The pump head of a pool vacuum turns on a fixed stainless pin, Ø4 × 22, and this part holds that pin in the middle of the water's way to a Ø28 inlet above. Taking the pin's axis and the ends of the cover's four mounting bosses as datum, the bosses are Ø7 with pilots for 2.9 mm screws, at radius 62 on the diagonals; the pin's top is at z = 21.4, the head's hub and screw heads come down to z = 6.6, and a filter lies below z = −5.6. Suction presses on the pin with up to 21 N, and it may sink by less than 0.8 mm before the head rubs; 60,000 are needed a year, for chlorinated water.

Stiffness decides this part. The four arms act as two crossed beams of 124 mm span with 10.5 N each. An arm is 7.8 mm deep and about 3.1 mm thick, so I = 123 mm⁴. In PP-GF30, at 6,000 MPa, the sag is 10.5 × 124³ / (48 × 6,000 × 123) = 0.6 mm. Plain ABS at 2,300 MPa would give 1.5 mm, and the head would rub.

The arms stand edge-on to the water, so they block little of it. Toward their ends they gain a foot 9 mm wide.

The pin is moulded in, which saves a press fit and holds it over 6.2 mm of its length. The boss seats are slots that point at the axis, 0.6 mm longer than wide: together they centre the spider even if it shrinks differently from the cover. The mould parts on the flat underside.

The model, in build123d:

```python
"""Spider. Heights are from the pool's floor; the ends of the cover's bosses, the brief's z = 0, are at 98.6 here."""

import math
from build123d import *

DRAFT = 1
CLEAR = 3.2
BOSS = 7
HEAD_PIN = (4, 22)
HEAD_PIN_Z = 98
HUB_D = 8.6
SPIDER_R, SPIDER_Z, SPIDER_T, SPIDER_TOP = 62, 96.4, 2.2, 104.2
INLET_D = 28
SOCKET_PLAY = 0.15
SLOT_TRAVEL = 0.6  # by which sockets and their holes are longer than wide, for mouldings that shrink unlike
ADD = Mode.ADD
CUT = Mode.SUBTRACT


def tan(degrees):
    return math.tan(math.radians(degrees))


def polar(radius, degrees, about=(0, 0)):
    return about[0] + radius * math.cos(math.radians(degrees)), about[1] + radius * math.sin(math.radians(degrees))


def both(half):
    """A whole plan, or a list of places, from its half at +x."""
    return [*half, *((-p[0], *p[1:]) for p in reversed(half) if p[0])]


def inset(plan, by):
    """The plan with its sides moved inward; by is one distance, or one for the side that ends at each corner."""
    by = by if isinstance(by, list) else [by] * len(plan)
    out = []
    for k, (x, y, radius) in enumerate(plan):
        before, after, p, q = plan[k - 1], plan[(k + 1) % len(plan)], by[k], by[(k + 1) % len(plan)]
        a, b = Vector(before[1] - y, x - before[0]).normalized(), Vector(y - after[1], after[0] - x).normalized()
        turn = a.X * b.Y - a.Y * b.X
        shift = ((p * b.Y - q * a.Y) / turn, (q * a.X - p * b.X) / turn) if abs(turn) > 1e-6 else (p * a.X, p * a.Y)
        out.append((x + shift[0], y + shift[1], radius and max(radius - math.copysign(min(p, q, key=abs), turn * (p + q)), 0.6)))
    return out


def sketch(plan, plane=Plane.XY):
    """A face from corners (u, v) or (u, v, radius)."""
    points, runs = [Vector(p[0], p[1]) for p in plan], []
    for k, corner in enumerate(points):
        radius = plan[k][2] if len(plan[k]) > 2 else 0
        a, b = (points[k - 1] - corner).normalized(), (points[(k + 1) % len(points)] - corner).normalized()
        half = math.radians(a.get_angle(b)) / 2
        reach = radius / math.tan(half)
        runs.append([corner + a * reach, corner + (a + b).normalized() * (radius / math.sin(half) - radius), corner + b * reach] if radius else [corner])
    edges = []
    for run, following in zip(runs, runs[1:] + runs[:1]):
        if len(run) > 1:
            edges.append(Edge.make_three_point_arc(*run))
        edges.append(Edge.make_line(run[-1], following[0]))
    return plane * Face(Wire(edges))


def level(z):
    return Plane.XY.offset(z)


def drafted(plan, z0, z1, draft=DRAFT, mode=ADD):
    """The plan at z0, drawn to z1 and narrowing on the way."""
    by = [abs(z1 - z0) * tan(d) for d in draft] if isinstance(draft, list) else abs(z1 - z0) * tan(draft)
    return loft([sketch(plan, level(z0)), sketch(inset(plan, by), level(z1))], ruled=True, mode=mode)


def pegs(places, d, z0, z1, draft=DRAFT, mode=ADD):
    """Round bosses, pins or holes: d across at z0, narrowing toward z1."""
    with Locations(*[Location((p[0], p[1], z0), (0 if z1 > z0 else 180, 0, 0)) for p in places]):
        up = (Align.CENTER, Align.CENTER, Align.MIN)
        if draft:
            return Cone(d / 2, d / 2 - abs(z1 - z0) * tan(draft), abs(z1 - z0), align=up, mode=mode)
        return Cylinder(d / 2, abs(z1 - z0), align=up, mode=mode)


def slab(profile, x0, x1, z, draft, mode=ADD):
    """A profile of (y, z) from x0 to x1 at the height z, thinning upward by the draft (downward if negative)."""
    sides = [Plane((x, 0, z), (0, 1, 0), (1, 0, s * tan(draft))) for x, s in ((min(x0, x1), -1), (max(x0, x1), 1))]
    return loft([sketch([(p[0], p[1] - z, *p[2:]) for p in profile], side) for side in sides], ruled=True, mode=mode)


def ring(radius, count, start=0):
    return [polar(radius, start + 360 * k / count) for k in range(count)]


def radial_slots(places, width, z0, z1, lead=0):
    """Cuts slots that point at the head's axis, with a lead-in at their mouth z0."""
    for at in places:
        mouth = Plane((*at, z0), (*at, 0), (0, 0, z1 - z0))
        with BuildSketch(mouth, mode=Mode.PRIVATE) as slot:
            SlotCenterToCenter(SLOT_TRAVEL, width)
        extrude(slot.sketch, abs(z1 - z0), mode=CUT)
        if lead:
            with BuildSketch(mouth.offset(-lead), mode=Mode.PRIVATE) as flare:
                SlotCenterToCenter(SLOT_TRAVEL, width + 4 * lead)
            extrude(flare.sketch, 2 * lead, taper=45, mode=CUT)


def boss_sockets(places, z0, z1):
    """Seats for the ends of screw bosses. Each holds its boss sideways only, so that together they centre the two pieces however these have shrunk."""
    radial_slots(places, BOSS + SOCKET_PLAY, z0, z1, 0.4)


SPIDER_SCREWS = ring(SPIDER_R, 4, 45)


def make_head_pin():
    with BuildPart() as pin:
        pegs([(0, 0)], HEAD_PIN[0], 0, HEAD_PIN[1], 0)
        chamfer(pin.edges().filter_by(GeomType.CIRCLE), 0.4)
    return pin.part


# Screwed under the cover's four bosses, and moulded round the pin on which the head turns. Its arms stand edge-on to the water
seat = SPIDER_Z + SPIDER_T
arm = [(0, SPIDER_Z), (SPIDER_R - 4, SPIDER_Z), (SPIDER_R - 4.6, seat + 2), (SPIDER_R - 12, SPIDER_TOP), (0, SPIDER_TOP)]
with BuildPart() as spider:
    with BuildPart(mode=Mode.PRIVATE) as one:
        slab(arm, -1.6, 1.6, SPIDER_Z, DRAFT)
        drafted(both([(1, INLET_D / 2, 0), (4.5, INLET_D, 0), (4.5, SPIDER_R, 0)]), SPIDER_Z, seat)
    with PolarLocations(0, len(SPIDER_SCREWS), 45):
        add(one.part)
    pegs([(0, 0)], HUB_D + 0.6, SPIDER_Z, SPIDER_TOP)
    pegs(SPIDER_SCREWS, BOSS + 4, SPIDER_Z, seat + 2)
    boss_sockets(SPIDER_SCREWS, seat + 2, seat)
    radial_slots(SPIDER_SCREWS, CLEAR, SPIDER_Z, seat)
    with Locations((0, 0, HEAD_PIN_Z)):
        add(make_head_pin(), mode=CUT)

result = spider.part
```
